Three of these swing on the rim of a wood stove to carry a mug with a 70 mm base or a wide pan, which makes 60,000 a year. Taking the level pivot as datum, the stove's axis is 59 mm inward and the rim, 65 mm from that axis, is 5.2 mm below; the pin is 3.9 mm thick, and a fixed 1 mm plate stands beside the arm across a 0.8 mm washer gap, with a top edge 5.5 mm from the pivot that rises outward at 6 degrees and ends 6 mm out, and an upright inner edge 3.5 mm inward, from 5.3 to 8 mm below. The arm must rest on that plate in both positions under 17 N cold, or 7 N at 500 C, bear a wide pan at least 85 mm from the axis, and stay under 50 mm long so that the three do not meet.

The arm is a flat blade of 1 mm titanium, stamped in a progressive die and tumbled. Seven teeth on one edge reach 34.6 mm from the pivot and carry a pan 93 mm from the axis. Swung over, six teeth on the other edge reach 29 mm, which is 30 mm from the axis and inside the mug's base. The teeth are rounded.

One tab, bent over toward the plate, makes both stops. Its flat lies on the plate's top edge when the arm is out, and its side butts on the inner edge when it is in. It is bent to an inside radius of one thickness so that the flat reaches the plate. The sheet, grade 2, is warranted to bend cold only to two thicknesses, so the tab may crack: each coil must first pass a 90 degree bend test at 1 mm inside radius, and the bend line must lie across the rolling direction.

Out, 17 N at 34 mm puts about 120 N on the tab, or about 240 MPa in its bend, so it flares toward the root. That is below the cold yield of 275 MPa, but 7 N at 500 C will bed it in slightly. The pivot hole is 4 mm.

CAD program (CadQuery, mm):

```python
"""Pot arm, about its pivot: X runs outward along the blade, drawn level, though it rises at 6 degrees when out. The plate stands toward -Y."""

from math import cos, radians, sin
import cadquery as cq

ARM_T = 1.0
PIVOT_HOLE = 4
ARM_HALF = 4.5
TOOTH_PITCH, TOOTH_H, TOOTH_TIP, TOOTH_ROOT = 4.1, 2, 0.8, 0.6
TOP_TEETH, TOP_FIRST = 7, 10
LOW_TEETH, LOW_FIRST = 6, 8.5
NOSE_L, NOSE_H, NOSE_R = 37.5, 3.7, 1.2
TAB_FROM, TAB_TO, TAB_FLAT = 3.5, 7, 1.2
TAB_BEND = ARM_T  # coined tight, so that the tab's flat lies on the plate
TAB_ROOT, TAB_FLARE = 1, 70  # the tab widens to its root over so many degrees of its bend


def polar(radius, angle):
    return radius * cos(radians(angle)), radius * sin(radians(angle))


def teeth(first, count, side):
    """The corners of a row of teeth, outward from the root before the first."""
    return [(first + (i - 1) * TOOTH_PITCH / 2, side * (ARM_HALF + i % 2 * TOOTH_H)) for i in range(2 * count)]


def is_tooth_root(edge):
    at = edge.Center()
    return at.x > 1 and abs(abs(at.z) - ARM_HALF) < 1e-4


def arm_blade():
    corners = [(0, -ARM_HALF), *teeth(LOW_FIRST, LOW_TEETH, -1), (NOSE_L, NOSE_H),
               *reversed(teeth(TOP_FIRST, TOP_TEETH, 1)), (0, ARM_HALF)]
    return (
        cq.Workplane("XZ")
        .polyline(corners)
        .threePointArc((-ARM_HALF, 0), (0, -ARM_HALF))
        .close()
        .moveTo(0, 0)
        .circle(PIVOT_HOLE / 2)
        .extrude(ARM_T)
        .edges("|Y and (>Z or <Z)").fillet(TOOTH_TIP)
        .edges("|Y").filter(is_tooth_root).fillet(TOOTH_ROOT)
        .edges("|Y and >X").fillet(NOSE_R)
    )


bend = (0, -ARM_T - TAB_BEND, ARM_HALF)

# the stop tab's flare
flare = (
    cq.Workplane("XY", origin=bend)
    .moveTo(TAB_ROOT, TAB_BEND)
    .rect(TAB_FROM - TAB_ROOT, ARM_T, centered=False)
    .revolve(TAB_FLARE, (0, 0, 0), (1, 0, 0))
)
sections = []
for share in (0, 0.5, 1):
    c, s = polar(1, share * TAB_FLARE)
    sections.append(
        cq.Workplane(cq.Plane(origin=bend, xDir=(1, 0, 0), normal=(0, -s, c)))
        .moveTo(0, TAB_BEND - ARM_T / 2)
        .rect(TAB_ROOT + share * (TAB_FROM - TAB_ROOT), 2 * ARM_T, centered=False)
        .val()
    )
flare = flare.cut(cq.Workplane(obj=cq.Solid.makeLoft(sections)))

# stop tab
tab = (
    cq.Workplane("YZ", origin=(TAB_FROM, bend[1], bend[2]))
    .moveTo(TAB_BEND, 0)
    .threePointArc(polar(TAB_BEND, 45), (0, TAB_BEND))
    .hLine(-TAB_FLAT)
    .vLine(ARM_T)
    .hLine(TAB_FLAT)
    .threePointArc(polar(TAB_BEND + ARM_T, 45), (TAB_BEND + ARM_T, 0))
    .close()
    .extrude(TAB_TO - TAB_FROM)
)

result = arm_blade().union(flare).union(tab)
```
